A mower's cutting deck hangs on levers, each of which turns on a pin held in the chassis side plate. The plate is too thin to guide a pin, so this part does it. Distances are inboard from the plate's inner face.

- Side plate: 4 mm thick, with a 16.3 mm hole; welded to this part.
- Pin: 11.9 mm, greased, its head against the plate's outer face. It turns through 48 degrees.
- Lever: near face at 46 mm, centre at 51 mm. It needs about 1.5 mm of side play.
- A stay plate from the rail, holed to suit, is welded on between 36 and 40 mm.
- Rail tube, over the two front pins only: from 0 to 30 mm, its underside 11 mm above the pin's axis. It is welded in before this part.
- Load: up to 2,900 N across the pin, at the lever's centre, if the lift jams.
- Pins on both sides of the machine must line up after welding.
- 2,000 a year, outdoors.

Welding rules out free-cutting steel, so this is turned from S235 bar. A 16 mm spigot, as long as the plate is thick, drops into the plate's hole and sets the position before welding. The body is 44.5 mm long, which leaves the lever its 1.5 mm.

The body is 20 mm across round a bore reamed to 12 mm, a section modulus of 684 mm³. Held by the side plate alone, it would bend at 2,900 x 51 / 684 = 216 MPa, close to the 235 MPa at which S235 yields. With the stay, only 11 mm overhangs and the stress falls to 2,900 x 11 / 684 = 47 MPa, which S235 bears easily.

A 22 mm body would have no clearance under the rail tube: both would lie 11 mm from the pin's axis, and a tube a few tenths too deep would keep a front boss out of its hole. The 20 mm body leaves 1 mm under the tube. The stay's designer is asked for a 20.4 mm hole to suit it.

Weld heat pulls the bore out of line, so it is reamed to 12 mm afterwards, together with its partners. A bore turned to that finished size would leave the reamer nothing to cut, so it is turned to 11 mm, for 0.5 mm of stock all round. That is too much for a reamer alone, so a core drill, guided in line with the partners, first opens the bore to 11.75 mm. The pin is loaded beyond the boss's end and presses hardest there, with about 5 x (1 + 6 x 31 / 48) = 24 MPa, which suits a plain greased bore. Both ends of the bore are chamfered by 1 mm, of which reaming leaves 0.5 mm to lead the pin in.

The part in CadQuery (millimetres):

```python
"""Pivot boss. Its spigot locates it in the side plate; the bore is reamed in line after welding."""

import cadquery as cq

plate = 4  # thickness of the side plate
frame_y = 318  # outer face of a side plate
inner_y = frame_y - plate
lever_t = 10
lever_y = 258
pin_hole = 12  # as reamed
boss_bore = 11  # as turned; core-drilled and reamed to pin_hole after welding
side_gap = 1.5
boss_d, boss_spigot_d, boss_l = 20, 16, inner_y - lever_y - lever_t - side_gap  # the body clears the rail tube by 1 mm

r, s, b = boss_d / 2, boss_spigot_d / 2, boss_bore / 2
c = pin_hole / 2 + 0.5 - b  # the bore's chamfers; reaming leaves 0.5 mm of them

result = (
    cq.Workplane("XZ")
    .polyline([
        (b + c, -plate),
        (s - 0.5, -plate),
        (s, 0.5 - plate),
        (s, 0),
        (r, 0),
        (r, boss_l - 0.5),
        (r - 0.5, boss_l),
        (b + c, boss_l),
        (b, boss_l - c),
        (b, c - plate),
    ])
    .close()
    .revolve(360, (0, 0, 0), (0, 1, 0))
)
```
